A small screen has to sit just behind a window, well above the circuit board that drives it. Please design what holds it there. Take the board's top face as z = 0, with the origin midway between two 2.4 mm holes at x = ±12, y = 0. The board is 1.6 mm thick and can be reached from below.

The screen module is 31 x 17.6 x 2.6 mm and weighs 4 g. Its back must lie at z = 22, centred on the origin. A socket of 10 x 3 mm stands 4.3 mm out of the middle of its back, and a plug with eight thin wires goes in from below and runs down to the board. Stay within 33 x 19 mm in plan. It is worn on the body, so it gets knocks but no steady load. 2,000 a year.

With only 4 g to carry, the height and the plug decide the shape. It is a table: a 1.5 mm plate the size of the module, on two round legs over the board's holes. A 15 x 9 mm window in the plate clears the socket and leaves room for the plug, and the screen is bonded to the rim around it.

I mould it in PC-ABS as one piece. The legs are 4.8 mm across at the board and widen by 1° a side toward the plate, so they draw from the mould. Each has a 1.7 mm pilot hole, 7 mm deep, for a 2.2 mm tapping screw from under the board. Above that the leg is cored out by a hole that widens upward from 2.4 mm across, which avoids a thick lump that would sink the plate's face.

The model, in build123d:

```python
"""Display stand. z = 0 is the board's top face; the brief's origin, midway between the two holes, lies at x = 0, y = -13 here."""

import math
from build123d import *

SIDES = (1, -1)
PILOT, BOSS_D = 1.7, 4.4  # for 2.2 tapping screws
WINDOW_Y = -13
STAND_LEGS = [(s * 12, WINDOW_Y) for s in SIDES]
STAND_HEIGHT, STAND_PLATE, STAND_WINDOW = 22, 1.5, (15, 9)
DISPLAY = (31, 17.6, 2.6)


def turned(profile, mode=Mode.ADD):
    with BuildSketch(Plane.XZ) as half:
        Polygon(*[(d / 2, z) for d, z in profile], align=None)
    return revolve(half.sketch, Axis.Z, mode=mode)


def pad(width, height, radius, z0, z1, draft=0, at=((0, 0),), angle=0, on=Plane.XY, mode=Mode.ADD):
    """Rounded rectangles extruded from z0 to z1; a positive draft narrows them on the way."""
    with BuildSketch(on.offset(z0)) as outline:
        with Locations(*at):
            RectangleRounded(width, height, radius, rotation=angle) if radius else Rectangle(width, height, rotation=angle)
    extrude(outline.sketch, z1 - z0, taper=draft, mode=mode)


def post(d, z0, z1, draft=0, at=((0, 0),), on=Plane.XY, mode=Mode.ADD):
    """Round bosses or holes, d across at z0; a positive draft narrows them toward z1."""
    far = d - 2 * abs(z1 - z0) * math.tan(math.radians(draft))
    shape = turned([(0, z0), (d, z0), (far, z1), (0, z1)], Mode.PRIVATE)
    add([on.location * Pos(*spot) * shape for spot in at], mode=mode)


with BuildPart() as stand:
    pad(DISPLAY[0], DISPLAY[1], 1.5, STAND_HEIGHT - STAND_PLATE, STAND_HEIGHT, at=[(0, WINDOW_Y)])
    pad(*STAND_WINDOW, 1.5, 0, STAND_HEIGHT, at=[(0, WINDOW_Y)], mode=Mode.SUBTRACT)
    post(BOSS_D + 0.4, 0, STAND_HEIGHT - STAND_PLATE, -1, STAND_LEGS)
    post(PILOT, 0, 7, at=STAND_LEGS, mode=Mode.SUBTRACT)
    post(2.4, 7, STAND_HEIGHT, -1, STAND_LEGS, mode=Mode.SUBTRACT)

result = stand.part
```
